Rear half of a current transformer's housing; 100,000 a year. Datum: joint plane, middle of the base, z up; mm.
- Outline as the front half: 74.5 wide, 82 high.
- 30 x 10 bar (720 V, 80 °C), flat or on edge, or 20 cable, at z 41. Creepage to the coil: 14.
- Front half: wall 1.1 thick round the window, free outside for 12.8; sockets 6.6, 4 deep, at x ±31.75, z 5.5 and 76.5, for 2.9 screws; rim rebate 1.8 deep.
- Coil: 68.4 outside, 40.6 bore, ending 16.75 behind the joint; its pad needs 2.05 more.
- Posts at x ±21.5: hexagon 10 across flats, z 81.2 to 88.7, then a 7 neck, 1.6 long; 1.2 N m.
- M3 nut on centre, top at 87.8.
- Terminal cover, 58 x 31 inside, resting at z 82 and 90.5.
- Foot slots 10.5 x 3.6, 15 deep, x ±22.25, z 4.2.

A hot live bar and a 1.2 N m terminal load call for flame-retardant polycarbonate. It is injection moulded along the bar's axis, with all pockets open to the joint or the rear face, so the tool needs no slides. The outer walls are 2.2.

The joint round the bar is the weak place for insulation. A sleeve reaches 12.5 past the joint over the front half's wall, which makes the creepage path more than 14.

Four spigots, 6 across, enter the sockets and take the screws. The lower two are 4 long and seat. The upper two are 3.7, so their screws pull the halves tight on the posts instead. The jaws round each hexagon are 2.6 thick and see 1200 / (6 x 2.6 x 5.77² / 12) = 28 MPa. A 1.4 shelf lies in the post's neck and takes the screwdriver's push.

Four saddles, 10 high, centre the coil with 0.3 of play. A small cage at the joint keeps the nut from turning.

CAD program (build123d, mm):

```python
"""Rear case. The front's outside, with a tongue, the tunnel's sleeve and four spigots that take the screws"""

from math import copysign, cos, radians, tan
from build123d import *

CASE_W, CASE_D, CASE_H, CASE_R, EDGE_R = 74.5, 42, 82, 2.5, 0.8
PLINTH_W, PLINTH_D, PLINTH_TOP = 57.5, 30.5, 85.5
BLOCK_W, BLOCK_D, BLOCK_TOP, STEP_R = 27, 26, 90, 0.8
WALL, INNER_R = 2.2, 0.6
DRAFT, BORE_DRAFT, CAP_DRAFT = 1, 0.5, 0.7  # degrees
SEAM = 0.2  # the halves seat on the two lower bosses and on the two posts, and leave this line
LIP_T = 1
LIP_H = 1.6
LIP_DRAFT = 3
WINDOW_Z = CASE_H / 2
BAR_W, BAR_T, WINDOW_SQUARE, WINDOW_R = 31, 11, 21, 0.4  # CT window for bar 30x10, flat or on edge
TUNNEL_T, TUBE_T, LAP, LAP_PLAY, LEAD_IN = 2.5, 1.1, 12.5, 0.15, 0.3
HOLE_DX, HOLE_DZ, HOLE_D = 63.5, 71, 6.5
BOSS_R, BOSS_FLOOR = 5, 2.5
SPIGOT_D = 6
SPIGOT_H = 4
CLAMP_GAP = 0.3  # the upper spigots stop short, so that their screws draw the halves tight on the posts
PILOT_D, M3_CLEAR = 2.6, 3.4  # the pilot's mouth: drafted, it averages 0.86 of its screw
SLOT_DX, SLOT_Z, SLOT_W, SLOT_H = 44.5, 4.2, 10.5, 3.6
SLOT_DEPTH, SLOT_WALL = 15, 1.5
CAGE_T, NUT_PLAY = 1.2, 0.1
RECESS_W, RECESS_H, RECESS_Z, RECESS_DEPTH = 42, 12, 73.8, 0.3
FIELDS = [(0, 13, 21, 11.5), (-25, RECESS_Z, 6, 7), (25, RECESS_Z, 6, 7)]  # x, z, width, height of the polarity fields
SEAT_H, COVER_SEAT_D = 0.5, 7  # a flat land on the drafted top
JAW_T, SHELF_T, NECK_PLAY = 2.6, 1.4, 0.15  # the jaws bear 28 MPa on a post's flats at 1.2 N m
RIB_T, RIB_L, RIB_H, SADDLE_W, SADDLE_PLAY = 1.3, 9, 10, 9, 0.3  # they keep the coil off the tunnel
POST_DX = 43
POST_AF = 10
POST_HEAD = 3.2
NECK_D = 7
NECK_L = 1.6
COVER_WALL = 1.5
SHANK_L = 7
CORE_OD = 61
CORE_W = 27
CAP_T = 0.8
CAP_PLAY = 0.3
CAP_GAP = 0.8
LAYER = 1.35
TRIM_LAYER = 0.8
WRAP_T = 0.3
LABEL_R = 1
NUT_AF, NUT_H = 5.5, 2.4  # ISO 4032 M3
FACE = CASE_D / 2
FLOOR = FACE - WALL
SEAM_PLANE, FACE_PLANE, FLOOR_PLANE = Plane.XZ.offset(SEAM / 2), Plane.XZ.offset(FACE), Plane.XZ.offset(FLOOR)
TIERS = [(CASE_W, CASE_D, 0, CASE_H, CASE_R), (PLINTH_W, PLINTH_D, WINDOW_Z, PLINTH_TOP, STEP_R), (BLOCK_W, BLOCK_D, WINDOW_Z, BLOCK_TOP, STEP_R)]
HOLES = [(x * HOLE_DX / 2, WINDOW_Z + z * HOLE_DZ / 2) for z in (-1, 1) for x in (-1, 1)]
SLOTS = [(x * SLOT_DX / 2, SLOT_Z) for x in (-1, 1)]
POSTS_X = [-POST_DX / 2, POST_DX / 2]
SHELF_TOP = CASE_H - WALL + SHELF_T
POST_TOP = PLINTH_TOP + POST_HEAD
HEX_L = POST_TOP - SHELF_TOP
POST_CORNER = POST_AF / 2 / cos(radians(30))
NUT_TOP = BLOCK_TOP - WALL
TROUGH_Z = BLOCK_TOP + SEAT_H + COVER_WALL
CAP_H = (CORE_W - CAP_GAP) / 2 + CAP_T
CAP_SIDE = CAP_PLAY + CAP_T + CAP_H * tan(radians(CAP_DRAFT))
WINDING_R = CORE_OD / 2 + CAP_SIDE + LAYER
COIL_R = WINDING_R + TRIM_LAYER + WRAP_T
DOWN = (Align.CENTER, Align.CENTER, Align.MAX)


def tier(width, bottom, top, radius, inset):
    """One storey of the case's outline, set in from its skin."""
    with BuildSketch() as outline:
        with Locations((0, (bottom + top) / 2)):
            RectangleRounded(width - 2 * inset, top - bottom - 2 * inset, max(radius - inset, min(radius, 2 * INNER_R)))
    return outline.sketch


def storeys(inset, tiers=TIERS):
    """Body, plinth and block of one half, drafted from the seam and set in from the skin."""
    with BuildPart() as stack:
        for width, depth, bottom, top, radius in tiers:
            with BuildPart() as storey:
                with BuildSketch(SEAM_PLANE):
                    add(tier(width, bottom, top, radius, inset))
                extrude(amount=(depth - SEAM) / 2 - inset, taper=DRAFT)
                fillet(storey.faces().sort_by(Axis.Y)[0].edges(), min(INNER_R if inset else EDGE_R, radius / 2))
    return stack.part


def window(grow, radius=0):
    """The stepped window, grown on all sides."""
    with BuildSketch() as outline:
        with Locations((0, WINDOW_Z)):
            for width, height in ((BAR_W, BAR_T), (BAR_T, BAR_W), (WINDOW_SQUARE, WINDOW_SQUARE)):
                if radius:
                    RectangleRounded(width + 2 * grow, height + 2 * grow, radius)
                else:
                    Rectangle(width + 2 * grow, height + 2 * grow)
    return outline.sketch


def tunnel(wall, wide_end, narrow_end):
    """The window with a wall round it, drafted between two depths from the middle"""
    with BuildPart() as prism:
        with BuildSketch(Plane.XZ.offset(wide_end)):
            add(window(wall + abs(wide_end) * tan(radians(BORE_DRAFT)), wall))
        extrude(amount=narrow_end - wide_end, taper=BORE_DRAFT)
    return prism.part


def coil_ribs():
    """Four saddles that centre the coil, each on a rib from a corner boss"""
    bore = COIL_R + SADDLE_PLAY
    with BuildPart() as ribs:
        with BuildSketch():
            Circle(bore + RIB_T)
            with PolarLocations(bore, 4, 45):
                Rectangle(RIB_L, SADDLE_W, mode=Mode.INTERSECT)
                Rectangle(RIB_L, RIB_T, align=(Align.MIN, Align.CENTER))
            Circle(bore, mode=Mode.SUBTRACT)
        extrude(amount=RIB_H, taper=BORE_DRAFT)
        with Locations((0, 0, RIB_H)):
            Cone(bore, bore + LEAD_IN, 2 * LEAD_IN, align=DOWN, mode=Mode.SUBTRACT)
    return Location((0, -FLOOR, WINDOW_Z), (-90, 0, 0)) * ribs.part


def lip(play):
    """The lap joint along the rim; it stops short of bosses, posts and nut"""
    with BuildSketch() as band:
        for inset, mode in ((WALL - LIP_T - play, Mode.ADD), (WALL + play, Mode.SUBTRACT)):
            for width, _, bottom, top, radius in TIERS:
                add(tier(width, bottom, top, radius, inset), mode=mode)
        with Locations(*HOLES):
            Rectangle(2 * (BOSS_R + WALL - play), 2 * (BOSS_R + WALL - play), mode=Mode.SUBTRACT)
        with Locations(*[(x, PLINTH_TOP) for x in POSTS_X]):
            Rectangle(2 * (POST_CORNER + WALL - play), 2 * HEX_L, mode=Mode.SUBTRACT)
        with Locations((0, BLOCK_TOP)):
            Rectangle(NUT_AF + 2 * (CAGE_T + WALL - play), 4 * WALL, mode=Mode.SUBTRACT)
    return band.sketch


def case_form(hole_floor):
    """A case half as it is from outside, with its face toward -y."""
    with BuildPart() as form:
        add(storeys(0))
        # flat seat for the cover
        with Locations((0, 0, BLOCK_TOP + SEAT_H)):
            Cylinder(COVER_SEAT_D / 2, WALL, align=DOWN)
        split(bisect_by=SEAM_PLANE)
        # window, screw holes, foot slots
        with BuildSketch(FACE_PLANE):
            add(window(FACE * tan(radians(BORE_DRAFT))))
        extrude(amount=-FACE, taper=BORE_DRAFT, mode=Mode.SUBTRACT)
        fillet(form.faces().sort_by(Axis.Y)[0].inner_wires()[0].edges(), WINDOW_R)
        with BuildSketch(FACE_PLANE):
            with Locations(*HOLES):
                Circle(HOLE_D / 2)
        extrude(amount=hole_floor - FACE, taper=BORE_DRAFT, mode=Mode.SUBTRACT)
        with BuildSketch(FACE_PLANE):
            with Locations(*SLOTS):
                Rectangle(SLOT_W, SLOT_H)
        extrude(amount=-SLOT_DEPTH, taper=BORE_DRAFT, mode=Mode.SUBTRACT)
        # label recess and polarity fields
        with BuildSketch(FACE_PLANE):
            with Locations((0, RECESS_Z)):
                RectangleRounded(RECESS_W, RECESS_H, LABEL_R)
            for x, z, width, height in FIELDS:
                with Locations((x, z)):
                    Rectangle(width, height)
        extrude(amount=-RECESS_DEPTH, mode=Mode.SUBTRACT)
    return form.part


def case_room():
    """The hollow of a case half, round what stands in it"""
    with BuildPart() as room:
        add(storeys(WALL, TIERS[1:]))
        # a cored box at each post: its roof is the jaw, its shelf is the body's top wall running on
        with BuildSketch(FLOOR_PLANE):
            with Locations(*[(x, PLINTH_TOP) for x in POSTS_X]):
                Rectangle(POST_AF + 2 * WALL, 2 * HEX_L)
        extrude(amount=-FLOOR, taper=BORE_DRAFT, mode=Mode.SUBTRACT)
        with BuildSketch(Plane.XZ):
            with Locations(*[(x, SHELF_TOP) for x in POSTS_X]):
                Rectangle(POST_AF, PLINTH_TOP - JAW_T - SHELF_TOP, align=(Align.CENTER, Align.MIN))
        extrude(amount=PLINTH_D / 2 - WALL, taper=BORE_DRAFT)
        add(storeys(WALL, TIERS[:1]))
        # tunnel, corner bosses, housings of the foot slots
        add(tunnel(TUNNEL_T, FLOOR, 0), mode=Mode.SUBTRACT)
        with BuildSketch(FLOOR_PLANE):
            with Locations(*[(x + copysign(BOSS_R, x), z + copysign(BOSS_R, z - WINDOW_Z)) for x, z in HOLES]):
                RectangleRounded(4 * BOSS_R, 4 * BOSS_R, BOSS_R)
        extrude(amount=-FLOOR, taper=BORE_DRAFT, mode=Mode.SUBTRACT)
        with BuildSketch(FLOOR_PLANE):
            with Locations(*[(x + copysign(WALL, x), z - WALL) for x, z in SLOTS]):
                RectangleRounded(SLOT_W + 2 * (SLOT_WALL + WALL), SLOT_H + 2 * (SLOT_WALL + WALL), SLOT_WALL)
        extrude(amount=WALL - SLOT_DEPTH - SLOT_WALL, taper=BORE_DRAFT, mode=Mode.SUBTRACT)
        fillet(room.faces().sort_by(Axis.Y)[0].inner_wires()[0].edges(), INNER_R)
        add(coil_ribs(), mode=Mode.SUBTRACT)
        # cage for the cover nut: a floor, two cheeks and a stop behind
        cage_w, cage_h, cage_l = NUT_AF + 2 * NUT_PLAY, NUT_H + 2 * NUT_PLAY, BLOCK_D / 2 - WALL
        with BuildSketch(Plane.XZ.offset(cage_l)):
            with Locations((0, NUT_TOP)):
                Rectangle(cage_w + 2 * CAGE_T, 2 * (cage_h + CAGE_T))
        extrude(amount=-cage_l, taper=BORE_DRAFT, mode=Mode.SUBTRACT)
        with BuildSketch(Plane.XZ):
            with Locations((0, NUT_TOP - cage_h / 2)):
                Rectangle(cage_w, cage_h)
        extrude(amount=cage_l, taper=BORE_DRAFT)
        with BuildSketch(Plane.XZ.offset(cage_l)):
            with Locations((0, NUT_TOP - cage_h / 2)):
                Rectangle(CAGE_T, cage_h + CAGE_T)
        extrude(amount=cage_w / 2 / cos(radians(30)) - cage_l, taper=BORE_DRAFT, mode=Mode.SUBTRACT)
        split(bisect_by=SEAM_PLANE)
    return room.part


def case_half(hole_floor):
    """What both halves share: the shell, notched at the seam for the posts and the cover screw."""
    with BuildPart() as half:
        add(case_form(hole_floor))
        add(case_room(), mode=Mode.SUBTRACT)
        with BuildSketch(Plane.XY.offset(SHELF_TOP)):
            with Locations(*[(x, 0) for x in POSTS_X]):
                RegularPolygon(POST_CORNER, 6)
        extrude(amount=HEX_L, mode=Mode.SUBTRACT)
        with Locations(*[(x, 0, SHELF_TOP) for x in POSTS_X]):
            Cylinder(NECK_D / 2 + NECK_PLAY, NECK_L, align=DOWN, mode=Mode.SUBTRACT)
        with Locations((0, 0, TROUGH_Z)):
            Cylinder(M3_CLEAR / 2, SHANK_L + WALL, align=DOWN, mode=Mode.SUBTRACT)
    return half.part


with BuildPart() as sleeve:
    add(tunnel(TUNNEL_T, FLOOR, -LAP))
    split(bisect_by=SEAM_PLANE, keep=Keep.BOTTOM)
    add(tunnel(TUBE_T + LAP_PLAY, -LAP, SEAM), mode=Mode.SUBTRACT)
    chamfer(sleeve.faces().sort_by(Axis.Y)[-1].inner_wires()[0].edges(), LEAD_IN)
with BuildPart() as case:
    add(case_half(BOSS_FLOOR))
    add(sleeve.part)
    with BuildSketch(SEAM_PLANE):
        add(lip(0))
    extrude(amount=-LIP_H - SEAM, taper=LIP_DRAFT)
    for holes, height in ((HOLES[:2], SPIGOT_H), (HOLES[2:], SPIGOT_H - CLAMP_GAP)):
        with BuildSketch(SEAM_PLANE):
            with Locations(*holes):
                Circle(SPIGOT_D / 2)
        extrude(amount=-height - SEAM / 2, taper=DRAFT)
    with BuildSketch(Plane.XZ.offset(-SPIGOT_H)):
        with Locations(*HOLES):
            Circle(PILOT_D / 2)
    extrude(amount=SPIGOT_H + 2 * BOSS_FLOOR, taper=DRAFT, mode=Mode.SUBTRACT)

result = case.part
```
